Ahead of the pleated filter in a robot vacuum's dust tank, a coarse layer must catch fluff and be easy to take out and clean. It lies in a rectangular well, 52.4 × 68.1 mm at the bottom with 3 mm corners, on a ledge that leaves 47.3 × 63 mm open for the air rising from below. The pleated filter sits 2 mm above the ledge, the fan draws with up to 2,600 Pa, and 100,000 are needed a year.

Open foam catches fluff through its depth and can be shaken or rinsed. Cut from sheet on a steel-rule die, it needs no mould.

The blank is 52.3 × 68 mm with 3 mm corners. It fills the well to within about 0.1 mm, so little air slips round the edge. All round it rests on the ledge by about 2.5 mm.

The sheet is 3 mm thick for a gap of 2 mm. The filter therefore squeezes it by a third, which holds it flat and closes the path along the ledge. If fully clogged, it would be pushed up by 0.0026 × 47.3 × 63 = 7.7 N. The pleated filter above takes that load, so the foam needs no frame.

The model, in CadQuery:

```python
"""Prefilter."""

import cadquery as cq

FILTER_WELL = (13.5, 69.8, 74, 146)


def well_outline(inset):
    x0, x1, y0, y1 = FILTER_WELL
    return (
        cq.Sketch()
        .push([((x0 + x1) / 2, (y0 + y1) / 2)])
        .rect(x1 - x0 - 2 * inset, y1 - y0 - 2 * inset)
        .reset()
        .vertices()
        .fillet(5 - inset)
    )


def make_prefilter():
    return cq.Workplane("XY").placeSketch(well_outline(2)).extrude(3)


result = make_prefilter()
```
